A battery drawer slides on a flat floor plate, and its front end has to be held down without tools. Please design the catch that it slides under; two are used, 50 mm apart.

The drawer's tongue is 2 mm sheet, 2.2 mm with its paint. It has an open slot 10.5 mm wide with a flared mouth. When the drawer is home, the slot's round end lies concentric with the catch. A strap foot on the drawer then stops 10.5 mm from the catch's axis, just above the sheet.

The drawer weighs about 7 kg. Jolts of 3 g put some 50 N upward on each catch. The plate is 4 mm steel and can be worked from above only. We need 1,000 a year.

A headed peg does the whole job: the neck guides the slot, and the head holds the sheet down. It is a plain round part, so it is turned from 6061 bar, drilled and parted off in one chucking.

The neck is 9 mm across, which leaves 0.75 mm each side in the slot. It is 2.5 mm high, so the painted sheet slides with 0.3 mm to spare and cannot rattle far.

The head is 16 mm across and covers the slot's edges by 2.75 mm a side, yet stays 2.5 mm clear of the strap's foot. A 1 mm chamfer under its rim leads a slightly raised tongue down into place.

A 4.5 mm hole passes an M4 screw from above into the plate. The head's 3 mm gives that screw a solid seat.

The model, in build123d:

```python
"""Tray button."""

from build123d import *

ON = (Align.CENTER, Align.CENTER, Align.MIN)
CLEAR = {3: 3.4, 4: 4.5, 5: 5.5, 6: 6.6, 8: 9, 10: 11}  # ISO 273 clearance holes
BUTTON_NECK = (9, 2.5)
BUTTON_HEAD = (16, 3)
neck = BUTTON_NECK

with BuildPart() as peg:
    with Locations((0, 0, neck[1])):
        Cylinder(BUTTON_HEAD[0] / 2, BUTTON_HEAD[1], align=ON)
    chamfer(peg.edges().sort_by(Axis.Z)[0], 1)
    Cylinder(neck[0] / 2, neck[1], align=ON)
    Hole(CLEAR[4] / 2)

result = peg.part
```
